The wearer of a powered leg brace plugs in a charging lead every night, and for the rest of the day the socket must be kept from splashes (the brace as a whole is rated IP22, which covers only dripping water). Design the closure. The socket lies behind a 13 × 7 mm opening with 2 mm corners in a plastic cover, seen from the front; the surface round it slopes 17.5° along the opening's length, with the upper end further forward. A 2.6 mm hole for retaining the closure goes straight back through the cover, 9.4 mm above the opening's centre and 1.5 mm to the outer side, away from the leg. A control strip starts 16 mm above that centre. The closure must open with a fingernail, clear the plug and not get lost. It should lie flush with the cover, which has a flat recess for it, about 0.7 mm deep at the opening's centre and running out to the outer side, where the cover curves away. 400 a year.

A soft piece can seal, bend and hold itself, so the closure is one moulding in silicone, pressed in a mould that parts along its underside. The half that forms the plug and the peg splits again along the peg's axis, to let the barb out.

A 1.2 mm deep plug fills the opening. The cover's wall is 2.6 mm thick and the plate's recess leaves 1.4 mm of it, so the plug ends inside the wall, clear of the socket. The opening is 13 / cos 17.5° = 13.6 mm long on the slope, and the plug is 0.5 mm larger both ways, which squeezes it tight. The 1.2 mm cover plate overlaps the opening all round, with a lip at one side for the fingernail.

A flat plate in the flat recess would stand about 0.5 mm proud at the opening's centre, and by its whole 1.2 mm or more at the lip. The plate is therefore curved like the cover, both along the brace and across it. It lies flush only in a recess to match, which is asked of the cover's designer: curved likewise, 1.2 mm deep throughout, and 0.5 mm deeper under the lip's outer 1 mm and for 2 mm beyond its edge, so that a fingernail can get in under it. This leaves 0.9 mm of the cover's wall at the deepest, and a 2 mm land between the opening and the fingernail's room.

For retention, a 2.4 mm peg runs through the 2.6 mm hole and ends in a 3.9 mm barb. The peg is 7 mm long, so the flap slides out about 5.5 mm before the barb is loaded. By then the 1.2 mm plug is free, and the flap can turn aside without pulling on the barb.

CAD program (CadQuery, mm):

```python
"""Charging flap. The origin is the opening's centre, 0.7 mm behind the cover's face; X points up the brace, Y to the outer side, and Z (UP) forward out of the cover."""

import math
import cadquery as cq

UP = (0, 0, 1)
PORT_SIZE = (13, 7)
PORT_TILT = 17.5
FLAP_SIZE = (21, 11)
FLAP_T = 1.2
FLAP_GRIP = 0.5
FLAP_PLUG = 1.2
TETHER_AT = (9.4, 1.5)
TETHER_D = 2.4
TETHER_L = 7
BARB_D = 3.9
# The cover's curved face: rows of y, and the face's height there at each x.
COVER_FACE_X = (-10, 2, 14)
COVER_FACE = ((-7, -2.51, 1.8, 4.93), (-2, -2.72, 1.54, 4.64), (3, -3.18, 0.98, 3.99), (8, -4.09, -0.13, 2.71))


FLAP_FACE = cq.Plane(cq.Location((0, 0, 0), (0, -PORT_TILT, 0)))


def rounded_rectangle(width, height, radius, at=(0, 0)):
    """A face on the flap's plane, centred at (x, y)."""
    wire = (
        cq.Workplane(FLAP_FACE)
        .moveTo(*at)
        .rect(width - 2 * radius, height - 2 * radius)
        .offset2D(radius)
        .val()
    )
    return cq.Face.makeFromWires(wire)


def flap_outline():
    plate = rounded_rectangle(*FLAP_SIZE, 2.5, at=(2, 0))
    lip = rounded_rectangle(17, 4, 1.5, at=(4, FLAP_SIZE[1] / 2 - 1))  # a lip for the fingernail
    return plate.fuse(lip).clean().Faces()[0]


def plug_outline():
    return rounded_rectangle(PORT_SIZE[0] / math.cos(math.radians(PORT_TILT)) + FLAP_GRIP, PORT_SIZE[1] + FLAP_GRIP, 2)


def layer(outline, top, bottom):
    """What lies within the outline, between two depths behind the cover's curved face."""
    sections = []
    for y, *heights in COVER_FACE:
        front, back = (
            [cq.Vector(x, y, z) - FLAP_FACE.zDir * depth for x, z in zip(COVER_FACE_X, heights)]
            for depth in (top, bottom)
        )
        sections.append(cq.Wire.assembleEdges([
            cq.Edge.makeThreePointArc(*front),
            cq.Edge.makeLine(front[2], back[2]),
            cq.Edge.makeThreePointArc(*back[::-1]),
            cq.Edge.makeLine(back[0], front[0]),
        ]))
    prism = cq.Solid.extrudeLinear(outline.translate(cq.Vector(0, 0, -10)), cq.Vector(*UP) * 20)
    return cq.Workplane(obj=prism).intersect(cq.Workplane(obj=cq.Solid.makeLoft(sections)))


peg = ((TETHER_D - 0.8, -TETHER_L - 2), (BARB_D, -TETHER_L - 0.4), (BARB_D, -TETHER_L), (TETHER_D, -TETHER_L), (TETHER_D, FLAP_T / 2))
root = (*TETHER_AT, 2)  # on the plate's underside
tether = (
    cq.Workplane("XZ", origin=root)
    .polyline([(0, peg[0][1]), *((d / 2, z) for d, z in peg), (0, peg[-1][1])])
    .close()
    .revolve(360, (0, 0), (0, 1))
)

flap = (
    layer(flap_outline(), 0, FLAP_T)
    .union(layer(plug_outline(), FLAP_T / 2, FLAP_T + FLAP_PLUG))  # it starts within the plate
    .union(tether)
)

result = flap
```
